The hard inside of the finger-side grip on a pair of snips. It fixes the grip to a steel handle and carries a soft cushion, which is moulded over it afterwards.

- Handle, measured from its rear end: a round-backed channel, 10.3 mm wide at 102 mm, 8.2 mm at the end; depth 12.9 mm at 91, 7.7 at 54, 6 at 8.
- Each cheek edge has five barbs, 37 to 11 mm from the end at 6.5 mm pitch, 0.7 mm high, 3 mm long, 1.5 mm thick, square faces forward.
- The finished grip is about 16.5 mm thick. The cushion needs at least 1 mm wherever fingers press.
- Room: 106 mm forward of the handle's end, and 18 mm inward from its back.
- Loads: 400 N squeeze; a 100 N tug rearward.
- Wet, oily hands; 300,000 a year.

A 100 N tug needs a positive catch, and soft material would stretch off the barbs. I mould the core in polypropylene, which is stiff, stands oil and bonds to a suitable elastomer.

Its pocket follows the handle with 0.1 mm of squeeze on each side. The handle's own taper lets the long mould core pull out. The floor of the pocket rides on the tips of the first three barbs. Two windows, 3.6 mm long, take the last two on each cheek. Four steel faces of 0.7 x 1.5 mm at 30 MPa hold about 125 N.

Under the cushion the wall is about 1.3 mm, which leaves the thickness to the soft part. At the slanted mouth, and along the side that faces the other handle, no finger presses. There the core comes out to the grip's full outline and ends in a rounded lip.

CAD program (CadQuery, mm):

```python
"""Grip core.

The outlines are drawn with the snips' blade bolt at the origin: the handle's rear end is at x = -186, its back toward +y.
The finished core is then turned 3 degrees about that origin.
"""

import cadquery as cq
from math import acosh, copysign, radians, sin, sqrt, tan

BACK_X = -49.1
KNEE_X = -84
KNEE_Y = 21.2
SHANK_HALF = 5.15
HANDLE_END = -186
SHANK_RISE, SHANK_TAPER, GRIP_WAY = 2, 0.6, 3  # degrees: the back, the cheeks, and the way a grip goes on
HEAD_EDGE = [(-53, 1.7, 10), (-61, 1.7, 10)]
SHANK_EDGE = [(-95, 8.7, 0), (-132, 15.2, 60), (-178, 18.5, 20), (HANDLE_END, 20.5, 0)]
BARBS = 5
BARB_FROM = 17
BARB_PITCH = 6.5
GRIP_ROWS = [(-82, 4, 24.5, 8.3), (-99, 7.2, 26, 8.3), (-116, 10.4, 27.8, 8.2), (-132, 12.5, 28.6, 8), (-148, 12.6, 28.2, 7.8), (-161, 12.8, 27.6, 7.6)]
FINGER_END = [(-169, 13, 27.5, 7.4), (-176, 13.6, 27.7, 7.2), (-182, 14.5, 28, 7), (-187, 15.4, 28, 6.7), (-190.3, 16.3, 26.8, 5.5), (-191.8, 17.4, 24.9, 3.4), (-192.4, 19.2, 22.8, 1.2)]
MOUTH = [(-80.5, 30, 0), (-99.5, 0, 0), (-70, 0, 0)]  # the slant cut off the open end
LIP = [(-100.8, 13, 2), (-100.8, 5.2, 1.8), (-96.7, 5, 2), (-90, 13, 2)]
LIP_HALF = 5.4
BARE_CORE = [(-78, 0, 0), (-78, 39, 0), (-96.8, 12, 1.5), (-131.5, 17.6, 2), (-136.5, 22, 2), (-160.5, 21, 2), (-176, 9, 0), (-176, 0, 0)]  # no cushion lies here
CORE_WALL = 1.2
CORE_TIGHT = 0.1
END_ROOM = 0.5
WINDOWS, WINDOW_L, WINDOW_W = 2, 3.6, 3  # in the core, under the cushion: the last barbs snap into them
CORE_EDGE = [SHANK_EDGE[0], (-125, 14, 0), (-162, 16.6, 0), (-165, 17.6, 0), *SHANK_EDGE[2:]]  # the hard core rides on the tips of the others


def slope(angle):
    return tan(radians(angle))


def rounded(workplane, corners, inset=0):
    """An outline of (x, y, radius) corners, moved inward by the inset."""
    following = corners[1:] + corners[:1]
    turning = sum(a[0] * b[1] - b[0] * a[1] for a, b in zip(corners, following))
    for k, (x, y, r) in enumerate(corners):
        corner = cq.Vector(x, y, 0)
        back = (cq.Vector(*corners[k - 1][:2], 0) - corner).normalized()
        on = (cq.Vector(*following[k][:2], 0) - corner).normalized()
        half = back.getAngle(on) / 2
        bisector = (back + on).normalized()
        side = copysign(1, turning * on.cross(back).z)  # -1 at a hollow corner
        corner = corner + bisector * (side * inset / sin(half))
        r = r - side * inset if r else 0
        start = corner + back * (r / tan(half))
        workplane = workplane.lineTo(start.x, start.y) if k else workplane.moveTo(start.x, start.y)
        if r:
            middle = corner + bisector * (r / sin(half) - r)
            end = corner + on * (r / tan(half))
            workplane = workplane.threePointArc((middle.x, middle.y), (end.x, end.y))
    return workplane.close()


def drafted(corners, height, angle):
    """A prism on both sides of the parting at z = 0, drafted away from it."""
    sections = [
        rounded(cq.Workplane("XY", origin=(0, 0, z)), corners, abs(z) * slope(angle)).val()
        for z in (-height, 0, height)
    ]
    return cq.Workplane(obj=cq.Solid.makeLoft(sections, True))


def shank(x):
    """A row of the handle inside its grip, where the back is round."""
    half = SHANK_HALF - (KNEE_X - x) * slope(SHANK_TAPER)
    return x, KNEE_Y + (KNEE_X - x) * slope(SHANK_RISE), 0, half, half - 0.3


def channel(rows, grow=0, foot=-14):
    """The solid within the handle's outer skin, grown or shrunk all round."""
    sections = []
    for x, back, middle, half, radius in rows:
        y, z, r = back + grow, half + grow, radius + grow
        corners = [(foot, middle - z, 0), (y, middle - z, r), (y, middle + z, r), (foot, middle + z, 0)]
        sections.append(rounded(cq.Workplane("YZ", origin=(x, 0, 0)), corners).val())
    return cq.Workplane(obj=cq.Solid.makeLoft(sections, True))


def sleeve(grow, draft_angle=0, floor=SHANK_EDGE):
    """The room that a handle takes in its grip, grown or shrunk all round and running on out of the mouth."""
    end = HANDLE_END - END_ROOM - max(grow, 0)
    edge = [(end if x == HANDLE_END else x, y - grow, r) for x, y, r in [HEAD_EDGE[-1][:2] + (0,), *floor]]
    side = [*edge, (end, 30, 0), (edge[0][0], 30, 0)]
    if draft_angle:
        prism = drafted(side, 7, draft_angle)
    else:
        prism = rounded(cq.Workplane("XY", origin=(0, 0, -7)), side).extrude(14)
    return channel([shank(BACK_X), shank(HANDLE_END - 4)], grow).intersect(prism)


def unit_conic(weight):
    """An arc in the plane y = 1 with its ends at z = weight and its end tangents meeting at z = 1 / weight."""
    if weight < 1:
        reach = sqrt(1 - weight**2)
        return cq.Edge.makeThreePointArc(
            cq.Vector(-reach, 1, weight), cq.Vector(0, 1, 1), cq.Vector(reach, 1, weight)
        )
    # a cone cut parallel to its axis shows a hyperbola
    cone = cq.Workplane(obj=cq.Solid.makeCone(0, 2 * weight, 2 * weight))
    beyond = cq.Workplane("XY", origin=(0, 1, 0)).box(20, 20, 20, centered=(True, False, True))
    hyperbola = cone.intersect(beyond, clean=False).edges("%HYPERBOLA").val()
    return hyperbola.trim(-acosh(weight), acosh(weight))


def conic(arc, weight, start, pull, end):
    """The unit arc stretched to run from start to end, with its end tangents meeting at the pull point."""
    start, pull, end = cq.Vector(*start), cq.Vector(*pull), cq.Vector(*end)
    middle = (start + end) * 0.5
    along = (start - end) * (0.5 / arc.startPoint().x)
    across = cq.Vector(1, 0, 0)
    up = (pull - middle) * (1 / (1 / weight - weight))
    origin = middle - across - up * weight
    rows = zip(along.toTuple(), across.toTuple(), up.toTuple(), origin.toTuple())
    return arc.transformGeometry(cq.Matrix([list(row) for row in rows]))


def grip_loft(rows):
    """Round toward the palm, squarer inside, and leaning in from the parting."""
    square, round_ = unit_conic(1.9), unit_conic(0.95)
    sections = []
    for x, inner, outer, half in rows:
        crown, lean = inner + 0.45 * (outer - inner), half * slope(2)
        edges = []
        for z in (half, -half):
            inside = conic(square, 1.9, (x, inner, 0), (x, inner + lean, z), (x, crown, z))
            palm = conic(round_, 0.95, (x, crown, z), (x, outer - lean, z), (x, outer, 0))
            edges += inside.fuse(palm).clean().Edges()  # one smooth edge over the crown
        sections.append(cq.Wire.combine(edges, 1e-6)[0])
    return cq.Workplane(obj=cq.Solid.makeLoft(sections))


def pad(corners, half, radius):
    """A drafted lump with rounded edges."""
    return drafted(corners, half, 3).faces("|Z").edges().fillet(radius)


def core_room():
    """What the hard core takes of the finger grip."""
    room = sleeve(CORE_WALL, draft_angle=1.5)
    # x runs along the cheek's edge to the handle's end
    (x0, y0, _), (x1, y1, _) = SHANK_EDGE[1:3]
    cheek = cq.Plane(origin=(x0, y0, 0), xDir=(x1 - x0, y1 - y0, 0), normal=(0, 0, 1))
    for k in range(BARBS - WINDOWS, BARBS):
        u, v = BARB_FROM + k * BARB_PITCH - 0.2, -0.8
        window = [(u, v, 0), (u + WINDOW_L, v, 0), (u + WINDOW_L, v + WINDOW_W, 0), (u, v + WINDOW_W, 0)]
        places = [cheek.toWorldCoords(corner) for corner in window]
        room = room.cut(drafted([(p.x, p.y, 0) for p in places], 7, -1))
    return drafted(BARE_CORE, 10, 1.5).union(room)


finger_body = (
    grip_loft(GRIP_ROWS + FINGER_END)
    .union(pad(LIP, LIP_HALF, 1.4))
    .cut(drafted(MOUTH, 10, -1))
)

core = (
    finger_body
    .intersect(core_room())
    .cut(sleeve(-CORE_TIGHT, floor=CORE_EDGE))
    .rotate((0, 0, 0), (0, 0, 1), GRIP_WAY)  # a grip's own x runs along its pocket
)

result = core
```
